First wheel behind a 4 mm coreless motor in a micro servo. Axial distances are from the motor can's front face.

- Shaft: 0.6 mm, 4.7 mm long, with a straight knurl of 0.64 mm over its crests from 1.2 to 3.2 mm.
- Motor nose: ends at 0.8 mm and must not be rubbed.
- Mating gear: 34 teeth, module 0.2, 20°, profile shift -0.25, tip 7.3 mm, root 6.25 mm, from 1.46 to 2.46 mm. Centres 4.3 mm, with scatter to about 4.38 mm.
- Ratio 4.25:1.
- Fitting: pressed on the loose motor, then pushed lengthways through a 2.28 mm hole and into the gear's teeth.
- Duty: 0.29 N mm at stall, up to 86,000 rpm, in damp air.
- Quantity: 200,000 a year.

With 34 teeth opposite, 4.25:1 leaves eight here. The 2.28 mm hole caps the outside, so the tip is 2.15 mm.

Eight teeth are thin at the root, so the profile is shifted by +0.45. Tooth force is 0.29 / 0.8 = 0.36 N. On a 0.32 mm root, 1 mm of engaged width and a 0.44 mm lever, that bends the tooth at about 9 MPa, which PA6 carries.

The root is 1.15 mm and the bore 0.6 mm, so the rim is only 0.275 mm. It wouldn't fill round a core pin. The pinion is moulded solid from a gate on its axis, then drilled while held by its teeth, with the bore kept to ±0.01 mm for an even press.

It is 2.4 mm long, more than the gear needs, so that it covers the whole knurl. A 0.25 mm chamfer on the outer tooth ends eases them into the gear's teeth as the motor slides in. It doesn't find the gaps by itself: it leaves the end 0.825 mm in radius, and the gear's tips reach to 4.3 - 3.65 = 0.65 mm from the pinion's axis, so tooth can still butt on tooth over 0.175 mm. Most motors will meet it so: at that radius the pinion's gap is 0.277 mm and the gear's tooth 0.224 mm, which leaves 0.05 mm in a pitch of 0.65 mm. The gear is therefore turned slowly while the motor is pushed in lightly, until the teeth drop into mesh, and the motor is never forced.

CAD program (build123d, mm):

```python
"""Pinion. Its origin is on its axis, at the end next to the motor, 0.95 mm from the can's front face. It runs from there towards -z, away from the motor."""

import math
from build123d import *

EDGE_BREAK = 0.05
MODULE, PRESSURE_ANGLE = 0.2, 20
PINION_TEETH = 8
PINION_SHIFT = 0.45
PINION_D = 2.15
PINION_ROOT_D = 1.15
PINION_L = 2.4
TOOTH_LEAD = 0.25  # the chamfer on the tooth ends that enter the gear first
ROOT_R = 0.06
SHAFT_D = 0.6
LOW = (Align.CENTER, Align.CENTER, Align.MIN)


def toothed(teeth, shift, tip_d, root_d):
    """The outline of an involute spur wheel, with a tooth on +x."""
    alpha = math.radians(PRESSURE_ANGLE)
    base_r, root_r, tip_r = MODULE * teeth / 2 * math.cos(alpha), root_d / 2, tip_d / 2

    def flank(r, side, turn):
        roll = math.acos(min(base_r / r, 1))
        half = (math.pi / 2 + 2 * shift * math.tan(alpha)) / teeth + math.tan(alpha) - alpha - math.tan(roll) + roll
        return r * math.cos(turn + side * half), r * math.sin(turn + side * half)

    foot_r, step = root_r + ROOT_R, 2 * math.pi / teeth
    start_r = max(base_r, foot_r)
    radii = [start_r, (start_r + tip_r) / 2, tip_r]
    with BuildSketch() as wheel:
        with BuildLine():
            for turn in (k * step for k in range(teeth)):
                for side in (-1, 1):
                    ThreePointArc(*[flank(r, side, turn) for r in radii])
                    if foot_r < base_r:
                        Line(flank(foot_r, side, turn), flank(base_r, side, turn))
                RadiusArc(flank(tip_r, 1, turn), flank(tip_r, -1, turn), tip_r)
                ThreePointArc(flank(foot_r, 1, turn), flank(root_r, 0, turn + step / 2), flank(foot_r, -1, turn + step))
        make_face()
    return wheel.sketch


with BuildPart() as pinion:
    with BuildSketch():
        add(toothed(PINION_TEETH, PINION_SHIFT, PINION_D, PINION_ROOT_D))
    extrude(amount=-PINION_L)
    # the teeth's outer ends are chamfered
    with Locations((0, 0, -PINION_L)):
        Cone(PINION_D / 2 - TOOTH_LEAD, PINION_D / 2 - TOOTH_LEAD + PINION_L, PINION_L, align=LOW, mode=Mode.INTERSECT)
    Hole(SHAFT_D / 2)
    chamfer(pinion.edges().filter_by(GeomType.CIRCLE).group_by(Axis.Z)[-1].sort_by(SortBy.LENGTH)[-1], EDGE_BREAK)

result = pinion.part
```
